Each M5 screw of a power module passes through a glass-filled plastic frame and a copper baseplate into a heat sink. This part keeps the screw's force off the plastic and holds frame and baseplate together before mounting.

- Heights are from the baseplate's underside, in mm.
- Baseplate: 3 thick, hole 7.4, countersunk from below at 82° to 8.4.
- Frame floor round the screw: from 3.25 to 6.5, in a recess 11.2 wide. Nearer the module's middle, a bead of sealant fills the 0.25 between frame and baseplate, and this part must set that gap.
- Screw: M5 through a 5.5 clearance hole, tightened to 6 N·m, about 6,000 N.
- Nothing may stand below the baseplate.
- The frame must not slip off the part in either direction.
- 400,000 a year.

A spool does all three jobs: it carries the force, grips the plastic moulded round it and rivets the plate. It is cold headed from C10C steel wire, since 400,000 a year would waste much time and metal in turning. Nickel plating protects it.

The flange, 10.6 across and 1.4 thick, sits on the copper at 3 and so holds the frame 0.25 clear. It loads the copper with 6,000 / 45.2 = 133 MPa. The waist is 7.6 across and rolled, which hardens it; it carries 6,000 / 21.6 = 278 MPa. The head is 8.8 across and laps the plastic by 0.6. Its top at 6.8 stands 0.3 above the frame floor, so the screw lands on steel.

The 7.2 tail stays soft. After fitting it is flared into the countersink to about 7.9, a growth of 9%, and ends 0.3 above the underside.

The model, in build123d:

```python
"""Bush. A spool that carries the screw's force past the plastic. Only its tail is formed after fitting, into the countersink."""

from math import radians, tan
from build123d import *

PLATE_T = 3
SCREW_HOLE = 5.5
HEAD_D, HEAD_T, BUSH_Z = 8.8, 1, 6.8
BARREL_D, FLANGE_D, FLANGE_T = 7.6, 10.6, 1.4  # the waist is work-hardened, the tail stays soft
SINK_D, SINK_ANGLE = 8.4, 82
TAIL_D, FLARE_Z = 7.2, 0.3  # the flare widens the tail by less than a tenth


def sink_radius(z):
    """The countersink's radius so far above the baseplate's underside."""
    return SINK_D / 2 - z * tan(radians(SINK_ANGLE / 2))


def bush_spool():
    """Radius and height of the corners round the bush's flange, waist and head."""
    low, high = PLATE_T + FLANGE_T, BUSH_Z - HEAD_T
    return [(d / 2, z) for d, z in ((TAIL_D, PLATE_T), (FLANGE_D, PLATE_T), (FLANGE_D, low), (BARREL_D, low), (BARREL_D, high),
                                    (HEAD_D, high), (HEAD_D, BUSH_Z), (SCREW_HOLE, BUSH_Z))]


bore, shank, flare = SCREW_HOLE / 2, TAIL_D / 2, sink_radius(FLARE_Z)
knee = (SINK_D / 2 - shank) / tan(radians(SINK_ANGLE / 2))
with BuildPart() as bush:
    with BuildSketch(Plane.XZ):
        Polygon((bore, knee), (flare - shank + bore, FLARE_Z), (flare, FLARE_Z), (shank, knee), *bush_spool(), align=None)
    revolve()

result = bush.part
```
